Four rotor arms and two legs of a drone fold on this joint, which ties a carbon tube, 16 mm outside and 14 mm inside, to a fixed 5 mm spacer standing between plates 22 mm apart; the two axes cross at mid-height, and a clip grips the bare tube from 43 mm beyond the spacer. An arm swings 56 degrees and carries 14 N of lift at 307.5 mm, while a leg swings 70 degrees and in a landing presses its side with 220 N on a 5 mm pin, centred 20.8 mm along the tube from the spacer and 14.55 mm off its axis. Two 2.4 mm leads and one of 1.4 mm run past the spacer into each arm, their 10.2 x 5.2 mm plug must enter the tube, the tube may not twist, and 1,200 are needed a year.

At 1,200 a year a mould pays, and glass-filled nylon is stiff, insulates the leads and runs on a plain metal spacer.

- **Fork:** two tines of about 4 mm leave a 14 mm gap for the leads. The 5.1 mm bore turns on the spacer, and the 21.9 mm height leaves 0.1 mm between the plates.
- **Socket:** the tube is bonded over 29 mm. The bore is milled straight to 16.1 mm after moulding, since draft would spoil the glue gap. A tapped M2.5 hole takes a screw whose tip sets the tube's angle.
- **Lead mouth:** the tube stops on a nylon step with an 11.6 mm opening, flared to 13.6 mm. It hides the carbon edge and passes the plug's 11.4 mm diagonal.
- **Outside:** 24 mm wide with half a degree of draft, so its flat lies about 0.15 mm from the lock pin. It ends at 40 mm, clear of the clip.

The model, in FreeCAD:

```python
"""Pivot sleeve. A tube is bonded in along z, clocked by the tip of a screw along x; the pivot runs along y, clear of the tube."""

import math
import FreeCAD as App
import Part
from FreeCAD import Vector

DRAFT = 1
LEAD_IN = 0.3
TUBE_D = 16
GAP = 22  # between the hub plates
SLEEVE_HEEL, SLEEVE_MOUTH, SLEEVE_SEAT, SLEEVE_TOE = 7, 8, 11, 40  # the fork's end lies behind the pivot; its floor, the tube's stop and the toe before it
SLEEVE_W, SLEEVE_H, SLEEVE_CHAMFER, SLEEVE_SCREW = 24, GAP - 0.1, 6, 34
SLEEVE_BORE, SLEEVE_SLOPE = TUBE_D + 0.1, math.tan(math.radians(DRAFT / 2))
FORK_GAP, FORK_WAY, FORK_FLARE = 14, 11.6, 13.6  # the leads leave the tube through a flared nylon mouth that their plug can pass
PIVOT_BORE = 5.1


def both_sides(half):
    return [*half, *[(x, -y) for x, y in reversed(half)]]


def polygon(points):
    """A closed wire through the points."""
    return Part.makePolygon([*points, points[0]])


def turned(points):
    """The half section (radius, z) of a round piece."""
    return Part.Face(polygon([Vector(r, 0, z) for r, z in points]))


def sleeve_section(z):
    """The sleeve's outline at height z, drafted both ways from the mouth."""
    inset = abs(z - SLEEVE_MOUTH) * SLEEVE_SLOPE
    w, h = SLEEVE_W / 2 - inset, SLEEVE_H / 2 - inset
    c = SLEEVE_CHAMFER - inset * (2 - math.sqrt(2))
    return polygon([Vector(x, y, z) for x, y in both_sides([(-w, h - c), (c - w, h), (w - c, h), (w, h - c)])])


def sleeve_body():
    """A socket along z, and behind it a fork round the pivot."""
    w, reach = SLEEVE_W / 2, SLEEVE_HEEL + SLEEVE_MOUTH
    gap, spread, nose = FORK_GAP / 2, reach * SLEEVE_SLOPE, SLEEVE_HEEL / 2

    fork = Part.makeLoft([sleeve_section(-SLEEVE_HEEL), sleeve_section(SLEEVE_MOUTH)], True, True)
    side = [(-w, SLEEVE_MOUTH), (-SLEEVE_HEEL, -nose), (-nose, -SLEEVE_HEEL), (nose, -SLEEVE_HEEL), (SLEEVE_HEEL, -nose), (w, SLEEVE_MOUTH)]
    fork = fork.common(Part.Face(polygon([Vector(x, -GAP, z) for x, z in side])).extrude(Vector(0, 2 * GAP, 0)))
    slot = [(-gap, SLEEVE_MOUTH), (-gap - spread, -SLEEVE_HEEL), (gap + spread, -SLEEVE_HEEL), (gap, SLEEVE_MOUTH)]
    fork = fork.cut(Part.Face(polygon([Vector(-GAP, y, z) for y, z in slot])).extrude(Vector(2 * GAP, 0, 0)))

    barrel = Part.makeLoft([sleeve_section(SLEEVE_MOUTH), sleeve_section(SLEEVE_TOE)], True, True)
    body = fork.fuse(barrel).removeSplitter()

    # the flare bulges towards the axis
    start, end, radius = Vector(FORK_FLARE / 2, 0, SLEEVE_MOUTH), Vector(FORK_WAY / 2, 0, SLEEVE_SEAT), 5.5
    chord = end - start
    sagitta = radius - math.sqrt(radius**2 - (chord.Length / 2) ** 2)
    middle = (start + end) * 0.5 + Vector(-chord.z, 0, chord.x) * (sagitta / chord.Length)
    flare = Part.Wire([
        Part.Arc(start, middle, end).toShape(),
        *Part.makePolygon([end, Vector(0, 0, SLEEVE_SEAT), Vector(0, 0, SLEEVE_MOUTH), start]).Edges,
    ])
    return body.cut(Part.Face(flare).revolve(Vector(0, 0, 0), Vector(0, 0, 1), 360))


def sleeve_socket(seat, mouth):
    """The tube's room, so wide at its two ends, with a lead-in."""
    lip = SLEEVE_BORE / 2 + 2 * LEAD_IN
    half = turned([(0, SLEEVE_SEAT), (seat / 2, SLEEVE_SEAT), (mouth / 2, SLEEVE_TOE - lip + mouth / 2), (lip, SLEEVE_TOE), (0, SLEEVE_TOE)])
    return half.revolve(Vector(0, 0, 0), Vector(0, 0, 1), 360)


sleeve = sleeve_body()
sleeve = sleeve.cut(sleeve_socket(SLEEVE_BORE, SLEEVE_BORE))
sleeve = sleeve.cut(Part.makeCylinder(PIVOT_BORE / 2, 2 * SLEEVE_H, Vector(0, -SLEEVE_H, 0), Vector(0, 1, 0)))
sleeve = sleeve.cut(Part.makeCylinder(1.25, SLEEVE_W, Vector(0, 0, SLEEVE_SCREW), Vector(1, 0, 0)))

result = sleeve
Part.show(result)
```
